Two of these a year let the foot of a force balance swing ±1.1° in a flooded towing model. Take the rail's top face as z 0, and the foot's centre as x 0, y 0.

A 12 mm stainless pin, pressed into the foot, sticks out 23 mm from the foot's side at y 108, on an axis at z 11. The rail's flange is 4 mm thick and runs from y 100 to 140, with 9 mm holes at x ±32, y 122. The pin brings up to 1 kN vertically and 325 N along x, and the foot's side may press outward with 250 N. The pin must not be able to creep out of the foot. Friction should be low without grease, and fresh water must not stay trapped.

Running wet without grease against a stainless pin points to acetal, and a small block is simply milled from it. At 86 × 30 × 24 mm it sits on the flange and takes an M8 bolt on each side of the pin, 64 mm apart.

The eye is 12.1 mm, which gives the pin 0.1 mm of play. Pressure is 1,000 / (12 × 22.5) = 3.7 MPa, low for acetal. About 7 mm of material remains over the eye and 5 mm under it.

I make the eye blind, 24 mm deep. Its end then stands 1.5 mm from the pin and shuts it in if the press fit loosens. A 5 mm hole through the remaining wall drains it. On the eye's axis, its lower edge would be 3.5 mm above the eye's floor, and the water below that could only seep out past the pin. So the hole lies 4 mm lower, at z 7, and reaches 0.45 mm below the floor. It is drilled from outside and stops 1 mm inside the eye, which leaves the pin's seat whole. The inner face stands 0.5 mm off the foot, so side force has a broad face to bear on and the foot still swings freely.

CAD program (CadQuery, mm):

```python
"""Pivot block. The origin is the middle of its underside, which lies on the rail at x 0, y 123.5 from the foot's centre; the foot is toward -y."""

import cadquery as cq

RAIL_Y = 100
BOLT_Y = RAIL_Y + 22  # line of the bolts in a rail
FOOT_W = 216
FOOT_T = 20
FOOT_GAP = 1
FOOT_BOLT_X = 32
TRUNNION_D = 12
TRUNNION_PLAY = 0.1
EYE_DEEP, EYE_DRAIN = 24, 5  # the blocks' eyes are blind, and shut the pins in
EYE_DRAIN_DOWN = 4  # from the eye's axis, so that the drain reaches below the eye's floor
PIVOT_BLOCK, PIVOT_END_PLAY, PIVOT_UP = (86, 30, 24), 0.5, FOOT_GAP + FOOT_T / 2
CLEARANCE = {3: 3.4, 4: 4.5, 5: 5.5, 6: 6.6, 8: 9, 10: 11}

PIVOT_Y = (FOOT_W + PIVOT_BLOCK[1]) / 2 + PIVOT_END_PLAY

bore = TRUNNION_D + TRUNNION_PLAY
front = -PIVOT_BLOCK[1] / 2

eye = cq.Workplane("XZ", origin=(0, front, PIVOT_UP)).circle(bore / 2).extrude(-EYE_DEEP)
drain = (  # from outside to 1 mm inside the eye, short of the pin
    cq.Workplane("XZ", origin=(0, front + EYE_DEEP - 1, PIVOT_UP - EYE_DRAIN_DOWN))
    .circle(EYE_DRAIN / 2)
    .extrude(-PIVOT_BLOCK[1])
)

block = (
    cq.Workplane("XY")
    .box(*PIVOT_BLOCK, centered=(True, True, False))
    .faces(">Z")
    .workplane(origin=(0, BOLT_Y - PIVOT_Y, 0))
    .rarray(2 * FOOT_BOLT_X, 1, 2, 1)
    .hole(CLEARANCE[8])
    .cut(eye)
    .cut(drain)
)

result = block
```
